At each end of a motor's magnet rotor, a ring closes the stack of steel sheets and gives metal to remove when the rotor is balanced. It sits on a 28 mm shaft. The front ring bears on a shaft shoulder 31 mm across with a 0.5 mm chamfer, and the rear one on a nut 42 mm across; the nut clamps with about 7 kN. The stack is 54 mm across. Its magnets are flat blocks, 30 mm wide, whose middles lie 17 to 21 mm from the axis; they end 0.25 mm below the end faces, and their flux must not be short-circuited. The finished rotor passes through a 55 mm bore. It turns at 5,000 rpm and may reach 120 °C. With two in each motor, 6,000 are needed a year.

A steel ring would lead the magnets' flux round the end of the stack, so I use brass. C360 turns quickly from hollow bar.

The bore is 27.95 mm, 0.05 tight on the shaft. Brass grows more than steel, and at 120 °C about 0.026 mm of the fit remains. Warming the ring by some 130 K opens it enough to slide on.

It is 50 mm across, which covers most of each magnet and stays 2 mm inside the rotor's rim. The 5 mm thickness leaves metal for balancing.

The tight spot is the front shoulder. After both chamfers the contact is only about 0.5 mm wide, so 7 kN presses with nearly 150 MPa. Drawn bar stands that, but soft brass might not.

The model, in build123d:

```python
"""End ring."""

from build123d import *

LEAD_IN = 0.5
ROTOR_SEAT = 28
END_RING_D, END_RING_T, END_RING_PRESS = 50, 5, 0.05


def outline(points, plane=Plane.XY):
    """A face through points (u, v); a third number rounds that corner."""
    with BuildSketch(plane) as face:
        Polygon(*[p[:2] for p in points], align=None)
        for p in points:
            if len(p) > 2:
                fillet(face.vertices().sort_by_distance((*p[:2], 0))[0], p[2])
    return face.sketch


def section(points):
    """The half section of a round piece, through points (r, z)."""
    return outline(points, Plane.XZ)


def bush_section(bore, d, length, edge=LEAD_IN):
    """A plain ring with all four edges broken."""
    a, b = bore / 2, d / 2
    return section([(a + edge, 0), (b - edge, 0), (b, edge), (b, length - edge), (b - edge, length), (a + edge, length), (a, length - edge), (a, edge)])


with BuildPart() as ring:
    revolve(bush_section(ROTOR_SEAT - END_RING_PRESS, END_RING_D, END_RING_T), Axis.Z)

result = ring.part
```
